One member on each side of a spraying drone ties the front arm-hinge casting to the rear one and carries the tank; 40,000 are needed a year. Measured from its front end and its centreline, the castings bolt on at 16, 56, 430 and 470 mm and a battery guide at 36 mm, all 19 mm above and below; a cradle bolts on at 396.5 mm, 19 mm below; load cells stand on top at 222 and 366 mm (screws ±26 mm), a tank latch at 308 mm (±19 mm), and a valve hangs below at 200 mm (±26 mm). The rear rotor bends it by 168 N·m in the vertical plane, the latch pulls up with 410 N, and an arm's leads must run through it from the front, joined at 320 mm by a 10 mm hose, in spray and wash water.

The fixings lie along one straight run and the section never changes, so I extrude it in 6063-T6, saw it to 484 mm and drill it.

The section is 56 x 24 mm with three chambers. The bolts cross the two outer ones. That leaves the middle one, 25 x 20 mm, free for leads and hose. The side walls and webs are 2 mm. The top and bottom flanges are 4.5 mm, because the screws of cells, latch and valve cut their threads there.

At the rear bolts, with the holes taken out, the section modulus is about 6,000 mm³, so 168 N·m gives 28 MPa. The casting bolts get reamed 8 mm holes, which take sleeves that carry the shear and stop the hollow section from crushing.

The hose enters by a 23 mm hole. It goes through both side walls, so the same rail serves left and right.

The part in OpenSCAD (millimetres):

```openscad
// Rail. x runs back from its front end, y up from its centreline, z sideways.

$fn = 96;
eps = 0.01;

RAIL_SIZE = [56, 24];
RAIL_WALL = 2;
RAIL_FLANGE = 4.5;
RAIL_WEB_Y = 12.5;
RAIL_LENGTH = 484;
RAIL_BOLT_Y = 19;
RAIL_BOLTS_FRONT = [16, 56];
RAIL_BOLTS_GUIDE = [36];
RAIL_BOLTS_REAR = [RAIL_LENGTH - 54, RAIL_LENGTH - 14];
RAIL_DOWEL = 8;  // round each bolt of a seat: it takes the shear and keeps the rail from crushing
CELL_AT = [222, 366];
CELL_SCREW = 26;
LATCH_AT = 308;
LATCH_SCREW = 19;
VALVE_AT = 200;
HOSE_PORT = 320;
HOSE_PORT_D = 23;
CLIP_BOLT = [396.4977, -19.073];  // the rear clip's bolt, along and across the rail


module chamber(a, b) {
    translate([a, RAIL_WALL - RAIL_SIZE[1] / 2])
        square([b - a, RAIL_SIZE[1] - 2 * RAIL_WALL]);
}

// Three chambers: the bolts cross the outer two, harness and hose lie in the middle one.
module rail_section() {
    h = RAIL_SIZE[0] / 2;
    w = RAIL_SIZE[1] / 2;
    difference() {
        polygon([[h, w - 1], [h - 1, w], [1 - h, w], [-h, w - 1],
                 [-h, 1 - w], [1 - h, -w], [h - 1, -w], [h, 1 - w]]);
        chamber(-RAIL_WEB_Y, RAIL_WEB_Y);
        chamber(RAIL_WEB_Y + RAIL_WALL, h - RAIL_FLANGE);
        chamber(RAIL_FLANGE - h, -RAIL_WEB_Y - RAIL_WALL);
    }
}

// A hole sideways through the whole rail.
module cross_bore(x, y, d) {
    translate([x, y, 0])
        cylinder(d = d, h = RAIL_SIZE[1] + 2, center = true);
}

// A screw hole through the top (side = 1) or bottom (side = -1) flange.
module flange_bore(x, side) {
    translate([x, side * (RAIL_SIZE[0] / 2 - RAIL_FLANGE - 1), 0])
        rotate([-90 * side, 0, 0])
            cylinder(d = 3.3, h = RAIL_FLANGE + 1 + eps);
}

module rail_bores() {
    for (j = [1, -1]) {
        for (x = concat(RAIL_BOLTS_FRONT, RAIL_BOLTS_REAR))
            cross_bore(x, j * RAIL_BOLT_Y, RAIL_DOWEL);
        for (x = RAIL_BOLTS_GUIDE)
            cross_bore(x, j * RAIL_BOLT_Y, 5.5);
    }
    cross_bore(CLIP_BOLT[0], CLIP_BOLT[1], 6.6);
    for (i = [1, -1]) {
        for (x = CELL_AT)
            flange_bore(x + i * CELL_SCREW, 1);
        flange_bore(LATCH_AT + i * LATCH_SCREW, 1);
        flange_bore(VALVE_AT + i * CELL_SCREW, -1);
    }
    cross_bore(HOSE_PORT, 0, HOSE_PORT_D);
}

module rail() {
    difference() {
        rotate([90, 0, 90])
            linear_extrude(height = RAIL_LENGTH)
                rail_section();
        rail_bores();
    }
}

rail();
```
